A 0.7 kg cabinet heater hangs on a top-hat rail by this part alone. Datum: the heater's flat mounting face, level with the rail's middle; y towards the panel, z up; mm.

Requirements:
- Mounting: a groove 37.5 wide; four tapped M4 holes at x ±12.5, z ±11, for M4 × 8 pan-head screws with lock washers.
- Rail: 35 over its lips, lips 1 thick, their front at y 21; panel at y 28.5.
- Fitting: hung on the upper lip, then swung home by hand with at most 60 N at z -55, the heater's lower end.
- Release: with a flat screwdriver from below the heater.
- Load: a 30 N tug away from the panel at z -88, which puts 90 N on the lower lip.
- Lifting must not unhook it.
- Up to 170 °C, in damp air.
- Yearly number: 6,000.

Hanging, snapping and releasing can all come from one strip, so I stamp it in C45, 0.7 mm thick, then harden it to 45 HRC and coat it with zinc flake, since electroplating could embrittle a spring this hard.

Two cheeks have a 35.5 mm recess for the rail. Their hooks reach 2.5 mm behind the upper lip, in a 1.3 mm slot that flares to 2.2 mm for the swing. Ears below the rail stop lifting after 0.5 mm.

The spring leg is 14 mm wide and carries two barbs with 38° ramps, which catch 1.4 mm behind the lower lip. The model shows the leg as it sits on the rail; it must be formed 1.8° further up, which preloads the barbs by 0.6 mm. With preload it bends 2 mm. At 19.4 N/mm that is 39 N, and 800 MPa in the plain strip against a yield near 1,300 MPa. Round reliefs of 0.75 mm radius ease the root and the barbs' folds; the peaks there are still to be tested.

The leg starts above the lower lip, so a tug draws the barbs in. A 32 mm tab with an 8 × 2.5 mm slot brings the release down to the screwdriver.

The model, in CadQuery:

```python
"""Rail clip, its leg drawn as it sits on the rail; free, the root is bent 1.8 degrees further."""

from math import cos, radians, sin, sqrt, tan
import cadquery as cq

EDGE_R = 0.5
BREAK = 0.3
GROOVE_Y = 28
SCREW_X = 12.5
M4_CLEAR = 4.5
SCREW_Z = 11
CLIP_SCREWS = [(x, z) for x in (-SCREW_X, SCREW_X) for z in (-SCREW_Z, SCREW_Z)]
RAIL_W = 35
RAIL_Y = 49
CLIP_W, CHEEK_OUT, CHEEK_TIP_H, CHEEK_R = 36, 5.5, 38, 1.2
CLIP_T, CLIP_R, CHEEK_H, CLIP_FLOOR = 0.7, 1.1, 45, RAIL_Y - GROOVE_Y
FOOT_RECESS, HOOK_SLOT, HOOK_MOUTH, HOOK_REACH = 35.5, 1.3, 2.2, 2.5  # EN 60715 foot; the mouth is flared for the swing
LEG_W, LEG_L, LEG_Z, LEG_RELIEF = 14, 24, -13.5, 1.5  # spring leg under the rail
LEG_SLOPE = 15  # its root lies above the barbs, so a pull on the heater draws them in
BARB_FROM, BARB_TO = 17.5, 22.5  # two barbs, folded up along the leg's edges
RELIEF_R = LEG_RELIEF / 2  # the hardened leg's reliefs are fully round, at its root and at the barbs
BARB_H, BARB_OUT, BARB_NOSE, RAMP_ANGLE = 1.7, 5.3, 0.6, 38  # square behind the lip; the cheeks stand past the noses
TAB_BEND, TAB_L, TAB_R, TAB_SLOT, TAB_EYE = 80, 32, 2, (8, 2.5), 3  # release tab, slotted for a screwdriver
LEG_BENDS = [(90 - LEG_SLOPE, LEG_L), (-TAB_BEND, TAB_L)]  # each with the straight that follows it
LEG_ROOT, RELIEF_Z = CLIP_R + CLIP_T, LEG_Z + LEG_RELIEF
LEG = cq.Plane(origin=(0, LEG_ROOT, LEG_Z), xDir=(1, 0, 0),
               normal=(0, sin(radians(LEG_SLOPE)), cos(radians(LEG_SLOPE))))  # the centre of the root's bend, y along the leg


def cheek_outline():
    """A cheek's free edge as (y, z, corner radius): ear, seat on the rail's lips, hook."""
    top, low, tip = RAIL_W / 2, RAIL_W / 2 - FOOT_RECESS, CLIP_FLOOR + CHEEK_OUT
    shoulder = tip - (CHEEK_H - CHEEK_TIP_H) / 2
    return [(shoulder, -CHEEK_H / 2, CHEEK_R), (tip, -CHEEK_TIP_H / 2, CHEEK_R), (tip, low, BREAK),
            (CLIP_FLOOR, low, 0), (CLIP_FLOOR, top, 0), (CLIP_FLOOR + HOOK_SLOT, top, BREAK),
            (CLIP_FLOOR + HOOK_MOUTH, top - HOOK_REACH, BREAK), (tip, top - HOOK_REACH, CHEEK_R),
            (tip, CHEEK_TIP_H / 2, CHEEK_R), (shoulder, CHEEK_H / 2, CHEEK_R)]


def barb_outline():
    """A barb's free edge as (y, z, corner radius): seat under the lip, square flank, ramp, nose."""
    seat, flank, nose = -RAIL_W / 2, CLIP_FLOOR + HOOK_SLOT, CLIP_FLOOR + BARB_OUT
    foot = seat + BARB_H - (nose - flank) * tan(radians(RAMP_ANGLE))
    start, end = [LEG.toWorldCoords((0, along, 0)) for along in (BARB_FROM, BARB_TO)]
    return [(start.y, start.z, 0), (start.y + EDGE_R, seat, BREAK), (flank, seat, BREAK), (flank, seat + BARB_H, BREAK),
            (nose, foot, BREAK), (nose, foot - BARB_NOSE, BREAK), (end.y, end.z, 0)]


def rounded(outline):
    points = [(y, z) for y, z, _ in outline]
    shape = cq.Sketch().polygon([*points, points[0]])
    for y, z, radius in outline:
        if radius:
            shape.reset().vertices(cq.selectors.NearestToPointSelector((y, z, 0))).fillet(radius)
    return shape.reset()


def leg_stations():
    """The leg's middle line as (y, z, heading): its ends, and the start, middle and end of each bend."""
    y, z, heading = CLIP_T / 2, LEG_Z, -90
    stations = [(y, RELIEF_Z, heading), (y, z, heading)]
    for angle, length in LEG_BENDS:
        half = angle / 2
        chord = 2 * middle * sin(radians(abs(half) / 2))
        for _ in range(2):
            y += chord * cos(radians(heading + half / 2))
            z += chord * sin(radians(heading + half / 2))
            heading += half
            stations.append((y, z, heading))
        y += length * cos(radians(heading))
        z += length * sin(radians(heading))
        stations.append((y, z, heading))
    return stations


def beside(stations, distance):
    """The points at a distance to the left of the stations."""
    return [(y - distance * sin(radians(heading)), z + distance * cos(radians(heading))) for y, z, heading in stations]


outer, middle = CLIP_R + CLIP_T, CLIP_R + CLIP_T / 2
cheek = rounded([(0, -CHEEK_H / 2, 0), *cheek_outline(), (0, CHEEK_H / 2, 0)])
barb = rounded(barb_outline()[::-1])

# back and two cheeks
inside = (
    cq.Workplane("XY", origin=(0, CLIP_T, 0))
    .box(CLIP_W - 2 * CLIP_T, CLIP_W, CHEEK_H, centered=(True, False, True))
    .edges("|Z and <Y").fillet(CLIP_R)
)
clip = (
    cq.Workplane("XY")
    .box(CLIP_W, CLIP_FLOOR + CHEEK_OUT, CHEEK_H, centered=(True, False, True))
    .edges("|Z and <Y").fillet(outer)
    .cut(inside)
    .intersect(cq.Workplane("YZ").placeSketch(cheek).extrude(CLIP_W, both=True))
)

# screw holes, and the reliefs beside the leg
screws = cq.Workplane("XZ").pushPoints(CLIP_SCREWS).circle(M4_CLEAR / 2).extrude(-CLIP_T)
reliefs = (
    cq.Workplane("XZ", origin=(0, 0, RELIEF_Z - RELIEF_R))
    .moveTo(0, -LEG_W / 2).rect(LEG_W + 2 * LEG_RELIEF, LEG_W).extrude(-CLIP_T)
    .pushPoints([(-(LEG_W + LEG_RELIEF) / 2, 0), ((LEG_W + LEG_RELIEF) / 2, 0)])
    .circle(RELIEF_R).extrude(-CLIP_T)
)
clip = clip.cut(screws).cut(reliefs)

# spring leg and release tab
path = leg_stations()
left, right = beside(path, CLIP_T / 2), beside(path, -CLIP_T / 2)
leg = (
    cq.Workplane("YZ")
    .moveTo(*left[0]).lineTo(*left[1])
    .threePointArc(left[2], left[3]).lineTo(*left[4])
    .threePointArc(left[5], left[6]).lineTo(*left[7])
    .lineTo(*right[7]).lineTo(*right[6])
    .threePointArc(right[5], right[4]).lineTo(*right[3])
    .threePointArc(right[2], right[1]).lineTo(*right[0])
    .close()
    .extrude(LEG_W / 2, both=True)
    .faces("<Z").edges("not |X").fillet(TAB_R)
)
end_y, end_z, heading = path[-1]
way_y, way_z = cos(radians(heading)), sin(radians(heading))
eye = cq.Plane(origin=(0, end_y - TAB_EYE * way_y, end_z - TAB_EYE * way_z), xDir=(1, 0, 0), normal=(0, way_z, -way_y))
leg = leg.cut(cq.Workplane(eye).slot2D(*TAB_SLOT).extrude(CLIP_T, both=True))

# reliefs at both ends of each barb's fold
fold_ends = [(x, y) for x in (-LEG_W / 2, LEG_W / 2) for y in (BARB_FROM - RELIEF_R, BARB_TO + RELIEF_R)]
leg = leg.cut(cq.Workplane(LEG).pushPoints(fold_ends).circle(RELIEF_R).extrude(-outer))
clip = clip.union(leg)

# a barb's fold
diagonal = sqrt(0.5)
fold = (
    cq.Workplane(cq.Plane(origin=LEG.toWorldCoords((LEG_W / 2, BARB_TO, 0)), xDir=(1, 0, 0), normal=-LEG.yDir))
    .moveTo(0, -outer)
    .threePointArc((outer * diagonal, -outer * diagonal), (outer, 0))
    .lineTo(CLIP_R, 0)
    .threePointArc((CLIP_R * diagonal, -CLIP_R * diagonal), (0, -CLIP_R))
    .close()
    .extrude(BARB_TO - BARB_FROM)
)
blade = cq.Workplane("YZ", origin=(LEG_W / 2 + CLIP_R, 0, 0)).placeSketch(barb).extrude(CLIP_T)
folded = fold.union(blade)
clip = clip.union(folded).union(folded.mirror("YZ"))

result = clip
```
